A measuring eyepiece has an open-backed box, 64 x 43 mm, in which a brass carriage slides sideways; this part closes the box, guides the carriage's rear face and joins the eyepiece to its plug. From the optical axis, the box has M2.5 threads at 28.5 mm to either side and 18.3 above and below, around a pocket that reaches 27 mm to one side, 23 to the other and 15.5 up and down. The plug is of aluminium, bored 14 mm for the light; it ends in a 22.06 mm seat, 3.8 mm long, behind a 28 mm collar, and passes on 0.35 N m whenever the eyepiece is turned; the carriage has only 0.12 mm of play front to back, and 400 are needed a year.

One flat plate can do all three jobs, so it is milled from 6061 plate to the box's outline of 64 x 43 mm.

The thickness is 4 mm. That holds the plug's 3.8 mm seat with 0.2 to spare, so the plug never touches the carriage. The face toward the box is plain, because it is half of the carriage's guide: any step in it would use up the 0.12 mm of play.

The plug is pressed into a 22 mm bore with 0.06 mm of interference. At roughly 45 MPa of pressure and a friction of 0.15 the joint holds well over 10 N m, against the 0.35 needed, so it needs no screws or key.

Four 2.9 mm holes clear the pocket and take the M2.5 screws from behind.

The part in OpenSCAD (millimetres):

```openscad
// Eyepiece back.

$fn = 96;

eps = 0.01;

clear_2_5 = 2.9;

spigot_seat = 22;
box_size = [64, 43];
back_u = 134;
box_u = 138;
box_screws = [for (x = [-28.5, 28.5], y = [-18.3, 18.3]) [x, y, 0]];

thickness = box_u - back_u;
corner_radius = 1;


// A block that stands on z = 0, centred on the z axis, with its upright corners rounded.
module slab(size, height, radius) {
    linear_extrude(height)
        offset(r = radius)
            square([size.x - 2 * radius, size.y - 2 * radius], center = true);
}

module holes(places, d, depth) {
    for (p = places)
        translate([p.x, p.y, p.z - eps])
            cylinder(d = d, h = depth + 2 * eps);
}


difference() {
    slab(box_size, thickness, corner_radius);
    holes([[0, 0, 0]], spigot_seat, thickness);
    holes(box_screws, clear_2_5, thickness);
}
```
